- Where a drone's arm folds, leads and a hose leave the hollow cast arm root and bend over its edge by up to 129°. This part protects them.
- Datum: the root's end face, with depth measured into the root.
- The root's bore is 42 mm at the face and narrows to 41.5 mm at a depth of 12 mm.
- With the arm open, the face meets a bracket with a pocket of 47 × 43.6 mm, free for 10 mm beyond the face.
- Contents at most: two leads of 6 mm, two of 4 mm, one of 3 mm and a hose of 11 mm. About 70 mm of their length slides out at each fold.
- Moisture and traces of crop chemicals; −10 to 50 °C.
- 80,000 a year.

A cast edge would cut into leads that slide over it at every fold. A soft ring with a rounded lip takes the edge away. EPDM stands water and weather, and pressing it in a two-part mould suits so small a ring.

The outside follows the bore's taper with 0.07 mm of play on each side, for gluing. With the taper alone to hold it, the ring could slide 3.4 mm too deep, and its lip would vanish in the root. So two ears, 1.2 mm thick, reach 1.3 mm over the root's face and stop the ring with its lip 2.5 mm out. They measure 44.6 mm across. One must point to the hinge, so that they lie along the pocket's 47 mm with 1.2 mm free at each end; across its 43.6 mm they would be pinched. Up to 45° of error in turning the ring does no harm. Inside, the ring narrows from 39.8 mm at its inner end to 36 mm at the root's face. The leads slide up this ramp and meet only a thin edge, about 0.8 mm high, at its inner end. At the face the rubber is 2.9 mm thick, where the bend presses hardest.

The lip stands 2.5 mm out of the root, with its inner edge rounded to 1.8 mm, so the leads turn over rubber and not over metal. At 41.8 mm it enters the bracket's pocket when the arm is open. The mould parts at the narrowest point, so both halves draw freely.

The model, in CadQuery:

```python
"""Mouth liner. The leads bend over its lip when the arm is folded."""

import cadquery as cq

profile = (
    cq.Sketch()
    .polygon([(20.93, 0), (20.68, 12), (19.9, 12), (18, 0), (18.1, -2.5), (20.9, -2.5), (20.93, 0)])
    .vertices(cq.selectors.NearestToPointSelector((18.1, -2.5, 0)))
    .fillet(1.8)
    .reset()
    .vertices(cq.selectors.NearestToPointSelector((20.9, -2.5, 0)))
    .fillet(0.8)
    .reset()
)
part = cq.Workplane("XZ").placeSketch(profile).revolve(360, (0, 0, 0), (0, 1, 0))

ear = (
    cq.Workplane("XZ")
    .polyline([(20, 0), (22.3, 0), (22.2, -1.2), (20, -1.2)])
    .close()
    .revolve(30, (0, 0, 0), (0, 1, 0))
)
for side in (1, -1):  # ears that rest on the root's face; one points to the hinge
    part = part.union(ear.rotate((0, 0, 0), (0, 0, 1), 90 * side - 15))

result = part
```
